- Needed: 3,000 a year of the part that turns an air piston's stroke into the travel of three gripper jaws, 120° apart. Heights are from its lower end, jaws closed; it rises 5.5 mm.
- Below: a piston with a 10 mm pilot, 1.4 mm deep, and an M5 × 10 screw that reaches 8.4 mm past the joint. A 5 × 1 O-ring seals the joint.
- Guide: 10 mm anodised bore, plain from 10.4 to 14.6, with an O-ring below.
- Room above: floor at 15.1, cover at 26.5; a 16 mm round pocket with three lobes 10.4 mm wide to radius 11.2.
- Jaw hooks: T-shaped, 5.8 × 1.8 mm on a 2.9 mm web, standing 4.05 mm off the jaw's sloping face. They lean 38° from the axis, nearer to it at the top; their inner faces pass radius 3.76 at height 20.7. They enter from below at assembly.
- Load: 482 N axially, possibly all through one jaw, then 618 N sideways.
- Greased, unoiled air.

The same piece is a piston rod and a wedge, and both rub under load. C45 suits both: I turn it from bar, mill the arms and tracks, skin harden head and stem, then grind and hard chrome the stem.

The stem is 9.92 mm before chrome, for a close fit in the 10 mm guide. A 9.4 mm relief under the head lets the grinding wheel run out, and it starts at 14.8 mm, above the guide's plain length.

The pocket is 11.4 mm high and the stroke takes 5.5, so the head is 5.2 mm thick with small gaps at both ends. Three arms, 9.6 mm wide, fit the lobes and leave 1.7 mm of wall beside each 6.2 mm track. The track's floor pushes a jaw out, and lips 1.9 mm thick pull it back. The tracks flare at their lower ends to catch the hooks. The O-ring's seat is 0.8 mm deep, which squeezes the 1 mm cord by 20 per cent.

The model, in CadQuery:

```python
"""Wedge cam. Stands on the end of its stem, with one track toward +x."""

import math
import cadquery as cq

M5 = (5, 0.8, 4.2)
DRILL_POINT = 140
EDGE = 0.3  # usual edge break and lead-in
JAW_ANGLES = (90, 210, 330)
STEM_BORE_D = 10
SPIGOT_DEPTH = 2
RING_T = 1.5
AIR_GAP = 0.4  # stays between the piston's faces and the chambers' ends
CAP_T = 3.5
CAP_Z = SPIGOT_DEPTH + RING_T
PISTON_STROKE = 5.5
PISTON_Z = CAP_Z + CAP_T + AIR_GAP
WELL_FLOOR = 4.5
GUIDE_LIP = 1
GUIDE_LAND = 4.2
GUIDE_CHAMFER = 0.5
GUIDE_Z = PISTON_Z + WELL_FLOOR + PISTON_STROKE
ROD_GROOVE_W = 2.5
ROD_GROOVE_Z = GUIDE_Z + GUIDE_LIP
POCKET_Z = ROD_GROOVE_Z + ROD_GROOVE_W + GUIDE_LAND + GUIDE_CHAMFER
PILOT_DEPTH = 1.4  # the stem centres the piston
GASKET_SEAT_D = 7.4
GASKET_SEAT_DEPTH = 0.8
STEM_D = STEM_BORE_D - 0.08  # hardened, ground and hard chromed; 0.035 of play once stem and guide are coated
STEM_LEAD_H, STEM_THREAD_L, STEM_DRILL_L = 0.6, 10, 12
WEDGE_ANGLE = 38  # from the piston's axis
CAM_Z = PISTON_Z + WELL_FLOOR - PILOT_DEPTH
CAM_GAP, CAM_HEAD_H, CAM_D, CAM_CHAMFER = 0.4, 5.2, 21, 0.5  # the head stops short of the pocket's floor and of the cover
STEM_L = POCKET_Z + CAM_GAP - CAM_Z
CAM_H = STEM_L + CAM_HEAD_H
RELIEF_D, RELIEF_W = 9.4, 0.7  # run-out for the grinding wheel, which stays above the guide's land
ARM_W, ARM_FILLET = 9.6, 8
TRACK_R = 3.7  # where a track's floor meets the cam's top
TRACK_W, TRACK_T, TRACK_MOUTH_W, TRACK_DEPTH = 6.2, 1.9, 3.3, 3.8
LEAD_SLOPE = 0.2  # lead-ins of about 0.5 a side: the hooks narrow toward their noses, and the tracks flare at their lower ends
TRACK_LEAD_AT = 5.6


def both_sides(half):
    """A counter-clockwise outline from its half on the +y side, given from the inside outward."""
    return [(x, -y) for x, y in half] + half[::-1]


def blind_hole(d, depth, drill_d, drill_depth, mouth_d):
    """The room of a tapped or reamed hole below z = 0, with its chamfer and the drill's point."""
    point = drill_d / 2 / math.tan(math.radians(DRILL_POINT / 2))
    return (
        cq.Workplane("XZ")
        .polyline([(0, 0), (0, -drill_depth - point), (drill_d / 2, -drill_depth), (drill_d / 2, -depth),
                   (d / 2, -depth), (d / 2, (d - mouth_d) / 2), (mouth_d / 2, 0)])
        .close()
        .revolve(360, (0, 0, 0), (0, 1, 0))
    )


def along_track(height):
    """Parallel to a track's floor and so far above it: the sketch's x runs down the incline."""
    lean = math.radians(WEDGE_ANGLE)
    floor = cq.Plane(
        origin=(TRACK_R, 0, CAM_H),
        xDir=(math.sin(lean), 0, -math.cos(lean)),
        normal=(math.cos(lean), 0, math.sin(lean)),
    )
    return cq.Workplane(floor).workplane(offset=height)


def track_flank(width, start, end):
    """One flank of a track or of its mouth, down the incline to the flared end."""
    return [(start, width / 2), (TRACK_LEAD_AT, width / 2), (end, width / 2 + LEAD_SLOPE * (end - TRACK_LEAD_AT))]


def around(shape):
    """The shape once for each jaw, the first one left in place."""
    count = len(JAW_ANGLES)
    return [shape.rotate((0, 0, 0), (0, 0, 1), i * 360 / count) for i in range(count)]


def cam_outline():
    """The head seen from above: three arms that run out past its rim."""
    arm = cq.Workplane("XY").rect(CAM_D, ARM_W, centered=(False, True)).extrude(CAM_H)
    first, second, third = around(arm)
    return (
        first.union(second).union(third)
        .edges("|Z")
        .filter(lambda e: math.hypot(e.Center().x, e.Center().y) < ARM_W)
        .fillet(ARM_FILLET)
    )


run = 2 * CAM_HEAD_H
track = along_track(TRACK_DEPTH).rect(2 * run, ARM_W + 2).extrude(CAM_HEAD_H)
for width, depth in ((TRACK_W, TRACK_T), (TRACK_MOUTH_W, TRACK_DEPTH)):
    track = track.union(
        along_track(0).polyline(both_sides(track_flank(width, -run, run))).close().extrude(depth)
    )

cam = (
    cq.Workplane("XZ")
    .polyline([(0, 0), (STEM_D / 2 - EDGE, 0), (STEM_D / 2, STEM_LEAD_H), (STEM_D / 2, STEM_L - RELIEF_W),
               (RELIEF_D / 2, STEM_L - RELIEF_W), (RELIEF_D / 2, STEM_L), (CAM_D / 2 - CAM_CHAMFER, STEM_L),
               (CAM_D / 2, STEM_L + CAM_CHAMFER), (CAM_D / 2, CAM_H), (0, CAM_H)])
    .close()
    .revolve(360, (0, 0, 0), (0, 1, 0))
    .intersect(cam_outline())
)
for cutter in around(track):
    cam = cam.cut(cutter)

# O-ring seat and thread for the piston bolt
cam = cam.cut(cq.Workplane("XY").circle(GASKET_SEAT_D / 2).extrude(GASKET_SEAT_DEPTH))
cam = cam.cut(
    blind_hole(M5[0], STEM_THREAD_L, M5[2], STEM_DRILL_L, M5[0] + EDGE).rotate((0, 0, 0), (1, 0, 0), 180)
)

result = cam
```
